Where a piston rod leaves an air cylinder, one part has to keep 10 bar in and dirt out. Datum: the back of its gland, on the atmosphere side.
- Rod: 5.97 mm, ground stainless, up to 500 mm/s, greased
- Gland: 10 mm across, reaching 2.1 mm toward the pressure, where a bronze bush closes it
- Behind the datum: a lip 0.7 mm thick with an 8.4 mm opening, then the open air; nothing may stand out past it
- Fitted from the pressure side, before the bush
- The rod has two spanner flats near its tip, with sloped ends, which pass right through once at assembly. With the rod in, the slopes end 0.17 mm outside the opening; when the rod's buffer takes a full blow, it gives by up to 0.67 mm and they dip up to 0.5 mm inside
- Friction comes off a return force of only 51 N
- -20 to 80 °C
- Annual need: 20,000

A U-shaped ring that opens toward the pressure presses harder as the pressure rises, and rubs lightly when there is little. That suits the small return force. Polyurethane stands up to the sliding rod and to the flats at assembly.

Both lips are moulded 0.2 mm past their faces: 5.6 mm on the rod and 10.4 mm in the gland. The heel behind them is 0.8 mm thick and clears rod and gland by about 0.1 mm, so it doesn't rub. The body is 1.8 mm long and has 0.3 mm to spare in the gland.

The wiper is part of the same piece. It reaches 0.7 mm out through the opening, level with the outside, and narrows to 5.6 mm on the rod. On a full blow the slopes of the flats come under its edge, up to 0.18 mm deep, and it may lift there for a moment. The pressure lip touches the rod 2.2 mm further in, so it stays on the round.

It is injection moulded through a thin diaphragm across the wiper's end. That leaves no knit line round the ring, and trimming the diaphragm off forms the wiper's edge. The mould parts at the heel, away from the pressure lips.

CAD program (CadQuery, mm):

```python
"""Rod seal. U-ring that opens toward the pressure (-z), with a wiper lip on its heel; z = 0 is the heel's back."""

import cadquery as cq

MOUTH_D = 8.4
MOUTH_L = 0.7
GLAND_D = 10
ROD_SIZE = 6
ROD_SEAL_L, ROD_SEAL_HEEL, ROD_SEAL_LIP = 1.8, 0.8, 0.6
LIP_PRESS, LIP_NOSE, HEEL_PLAY, WIPER_T = 0.2, 0.3, 0.1, 0.5  # each lip is moulded 0.2 past its face, a squeeze of 16%


def revolved(*points):
    """Half section through (diameter, z) points, revolved about Z."""
    section = cq.Workplane("XZ").polyline([(d / 2, z) for d, z in points]).close()
    return section.revolve(360, (0, 0, 0), (0, 1, 0))


inner, outer = ROD_SIZE - 2 * LIP_PRESS, GLAND_D + 2 * LIP_PRESS
heel_in, heel_out, lip = ROD_SIZE + 2 * HEEL_PLAY, GLAND_D - 2 * HEEL_PLAY, 2 * ROD_SEAL_LIP
root, edge, end = -ROD_SEAL_HEEL, LIP_NOSE - ROD_SEAL_L, -ROD_SEAL_L

result = revolved((inner, MOUTH_L), (inner + 2 * WIPER_T, MOUTH_L), (MOUTH_D - 2 * HEEL_PLAY, 0), (heel_out, 0), (heel_out, root),
                  (outer, edge), (heel_out, end), (outer - lip, end), (heel_out - lip, root), (heel_in + lip, root),
                  (inner + lip, end), (heel_in, end), (inner, edge), (heel_in, root), (heel_in, 0))
```
